This short shaft takes the drive from a mitre gear to the last reducer in a robot's wrist. Datum: the gear's apex, z toward the reducer.

- Mitre gear: bore 34 with a 6 mm keyway, back at z = 57.
- Ball bearing 35 × 72 × 17: z = 57 to 74.
- Lip seal for a 42 mm shaft: z = 83 to 90.
- Needle bearing for 42 mm, without inner ring: z = 94 to 114.
- Reducer's eccentric: bore 15 with a 5 mm keyway, from z = 133 to 187, slid on last.

The shaft enters from the reducer's side, through needles and seal, and is then pressed into the ball bearing. Torque is 21 N m, 51 at the peak, at about 1,450 rpm. Yearly need: 1,000.

Because the shaft enters from one side, its bearing seats grow toward that side: 34 mm under the gear, 35 in the ball bearing, 42 under seal and needles. The ball bearing passes over the gear's seat freely, and the step to 42 mm at z = 74 is the shoulder it is pressed against.

Beyond z = 117 the shaft drops to a 14.99 mm spigot that slides into the eccentric and ends at z = 177. This is the weakest place. With its 3 mm keyseat about 12 mm of core is left, and 51 N m gives some 150 MPa in shear. That settles on 42CrMo4.

It is turned from bar, and the keyseats are milled, 14 and 28 mm long. The collar is induction hardened and ground, since needles and seal lip run straight on it.

The part in build123d (millimetres):

```python
"""A6 shaft."""

import math
from collections import namedtuple
from functools import cache
from build123d import *

PRESS = 0.02
BEARING_FIT = 0.011
BREAK = 0.5  # lead-in of turned edges
PITCH = {3: 0.5, 4: 0.7, 5: 0.8, 6: 1, 8: 1.25, 10: 1.5, 12: 1.75, 16: 2, 20: 2.5, 24: 3}
NOTCH_DEPTH = 2
PULLEY_Z = (117, 141.5)
TUBE_D, RACE_D, CORE_D, TUBE_START = 35, 42, 15, 41  # diameters of ball bearing seat, collar and spigot; z where the shaft starts
GEAR_BEARING = (TUBE_D, 72, 17)
GEAR_BEARING_Z = 57
TUBE_SEAT = 34
A6_FACE = 135
ADD, CUT = Mode.ADD, Mode.SUBTRACT


def on(plane, x=0, y=0, z=0, turn=0, flip=False):
    """A plane moved within its own axes, turned about its normal, and perhaps turned over."""
    return Plane(plane.location * Pos(x, y, z) * Rot(0, 0, turn) * Rot(180 * flip, 0, 0))


def polar(r, angle, x=0, y=0):
    return x + r * math.cos(math.radians(angle)), y + r * math.sin(math.radians(angle))


def corners(w, h):
    return [(w / 2, h / 2), (-w / 2, h / 2), (-w / 2, -h / 2), (w / 2, -h / 2)]


def outline(points):
    """A closed outline through (x, y) or (x, y, corner radius)."""
    stops = []
    for k, point in enumerate(points):
        here = Vector(*point[:2])
        if len(point) < 3:
            stops.append([here])
            continue
        a, b = ((Vector(*points[i % len(points)][:2]) - here).normalized() for i in (k - 1, k + 1))
        half = math.acos(a.dot(b)) / 2
        leg = point[2] / math.tan(half)
        stops.append([here + a * leg, here + (a + b).normalized() * point[2] * (1 / math.sin(half) - 1), here + b * leg])
    return chain(stops)


def hull(circles):
    """The outline of a belt round circles (x, y, r), given counter-clockwise."""
    def normal(a, b):
        return math.degrees(math.atan2(b[1] - a[1], b[0] - a[0]) - math.acos((a[2] - b[2]) / math.dist(a[:2], b[:2])))

    stops = []
    for k, c in enumerate(circles):
        start = normal(circles[k - 1], c)
        wrap = (normal(c, circles[(k + 1) % len(circles)]) - start) % 360
        stops.append([Vector(*polar(c[2], start + wrap * f, *c[:2])) for f in (0, 0.5, 1)])
    return chain(stops)


def chain(stops):
    """A face from corners and three-point arcs, joined by straight lines."""
    edges = []
    for stop, after in zip(stops, stops[1:] + stops[:1]):
        if len(stop) == 3:
            edges.append(Edge.make_three_point_arc(*stop))
        if (after[0] - stop[-1]).length > 1e-6:
            edges.append(Edge.make_line(stop[-1], after[0]))
    return Face(Wire(edges))


def oblong(w, h, r=0, x=0, y=0):
    return outline([(x + u, y + v, r) if r else (x + u, y + v) for u, v in corners(w, h)])


def turn(profile, at=Plane.XY, mode=ADD, arc=360):
    """Revolves (r, z) or (r, z, corner radius) about a plane's normal."""
    revolve(at.location * (Plane.XZ * outline(profile)), Axis(at.origin, at.z_dir), arc, mode=mode)


Seat = namedtuple("Seat", "name at d rise inner mouth", defaults=(0, 0))  # a round face with the room above it; mouth: height of a fit's lead-in
Flat = namedtuple("Flat", "name at w h rise")
Holes = namedtuple("Holes", "name at spots kind d depth rise pitch", defaults=(0, 0))  # drill, spot, ream, tap, tap through
Keyseat = namedtuple("Keyseat", "name at w length depth")
Gland = namedtuple("Gland", "name at bore w depth")  # an O-ring's groove in a face
Notch = namedtuple("Notch", "name at length")  # a gauge's 90 degree V along x, open at both ends
DRILL_POINT = 1 / math.tan(math.radians(59)) / 2  # a 118 degree point, in diameters


def drilled(h):
    """Diameter and full depth of the drill that starts a hole."""
    pitch = h.pitch or PITCH.get(h.d, 0)
    if h.kind.startswith("tap"):
        return round(h.d - pitch, 1), h.depth + 3 * pitch
    return (h.d - 0.2, h.depth + 2 * (h.d <= 25)) if h.kind == "ream" else (h.d, h.depth)


@cache
def hole_form(kind, d, depth, rise, pitch):
    core, deep = drilled(Holes("", None, (), kind, d, depth, rise, pitch))
    full = depth + 2 * (pitch or PITCH[d]) if kind == "tap through" else depth
    step = [(core / 2, full), (core / 2, deep)] if core < d else []
    with BuildPart() as form:
        turn([(r, -z) for r, z in [(0, -rise), (d / 2, -rise), (d / 2, full), *step, (0, deep + core * DRILL_POINT * (kind != "spot"))]])
    return form.part.solid()


def swarf(f):
    """The solids that a feature takes away."""
    if isinstance(f, Holes):
        return [hole_form(*f[3:]).moved(on(f.at, x, y).location) for x, y in f.spots]
    if isinstance(f, Seat):
        r = f.d / 2
        lead = [(r, f.mouth - BREAK), (r + BREAK, f.mouth)] + [(r, f.mouth)] * (f.rise > f.mouth) if f.mouth else []
        profile = [(f.inner / 2, 0), (r, 0), *lead, *[(r, f.rise)] * (f.rise > f.mouth), (f.inner / 2, f.rise)]
        return [Solid.revolve(f.at.location * (Plane.XZ * outline(profile)), 360, Axis(f.at.origin, f.at.z_dir))]
    if isinstance(f, Gland):
        return [Solid.revolve(f.at.location * (Plane.XZ * oblong(f.w, f.depth, 0, (f.bore + f.w) / 2, -f.depth / 2)), 360, Axis(f.at.origin, f.at.z_dir))]
    if isinstance(f, Notch):
        vee = Plane.YZ.offset(-f.length / 2) * outline([(0, -NOTCH_DEPTH), (NOTCH_DEPTH + 1, 1), (-NOTCH_DEPTH - 1, 1)])
        return [Solid.extrude(f.at.location * vee, f.at.x_dir * f.length)]
    profile, height = (oblong(f.w, f.h, 10), f.rise) if isinstance(f, Flat) else (key_outline(f.w, f.length), -f.depth)
    return [Solid.extrude(f.at * profile, f.at.z_dir * height)]


def machine(features):
    """Faces and bores first, then the holes."""
    for holes in (False, True):
        if solids := [s for f in features if isinstance(f, Holes) == holes for s in swarf(f)]:
            add(solids, mode=CUT)


Turned = namedtuple("Turned", "outside inside", defaults=((),))


def contour(steps, side):
    """The (r, z) line of one side (1 outside, -1 inside), with a lead-in on each edge that stands out."""
    zs, ds, line = steps[::2], steps[1::2], []
    for k, d in enumerate(ds):
        for z, way, other in ((zs[k], 1, k - 1), (zs[k + 1], -1, k + 1)):
            stands = d and (not 0 <= other < len(ds) or side * (d - ds[other]) > 6 * BREAK)
            line += [(d / 2 - side * BREAK, z), (d / 2, z + way * BREAK)][::way] if stands else [(d / 2, z)]
    return line


def lathe(piece):
    inside = piece.inside or (piece.outside[0], 0, piece.outside[-1])
    turn(contour(piece.outside, 1) + contour(inside, -1)[::-1])


KEYS = {4: (4, 2.5, 1.8), 5: (5, 3, 2.3), 6: (6, 3.5, 2.8), 8: (7, 4, 3.3), 12: (8, 5, 3.3)}


def key_outline(w, length):
    return hull([((w - length) / 2, 0, w / 2), ((length - w) / 2, 0, w / 2)])


def keyseat(d, w, length, z):
    return Keyseat("keyseat", Plane((d / 2 + PRESS, 0, z), x_dir=(0, 0, 1), z_dir=(1, 0, 0)), w, length, KEYS[w][1] + PRESS)


SLIP = 0.01
SHAFT_KEY = (5, 28)
COLLAR = [GEAR_BEARING_Z + GEAR_BEARING[2], RACE_D, PULLEY_Z[0]]
JOURNAL = [TUBE_START, TUBE_SEAT + PRESS, GEAR_BEARING_Z, TUBE_D + BEARING_FIT, *COLLAR]
MITRE_KEY = keyseat(TUBE_SEAT, 6, 14, (TUBE_START + GEAR_BEARING_Z) / 2)
A6_SHAFT = Turned([*JOURNAL, CORE_D - SLIP, A6_FACE + 42])
A6_SHAFT_KEYS = [MITRE_KEY, keyseat(CORE_D, *SHAFT_KEY, A6_FACE + 22)]
piece = A6_SHAFT
features = A6_SHAFT_KEYS

with BuildPart() as part:
    lathe(piece)
    machine(features)

result = part.part
```
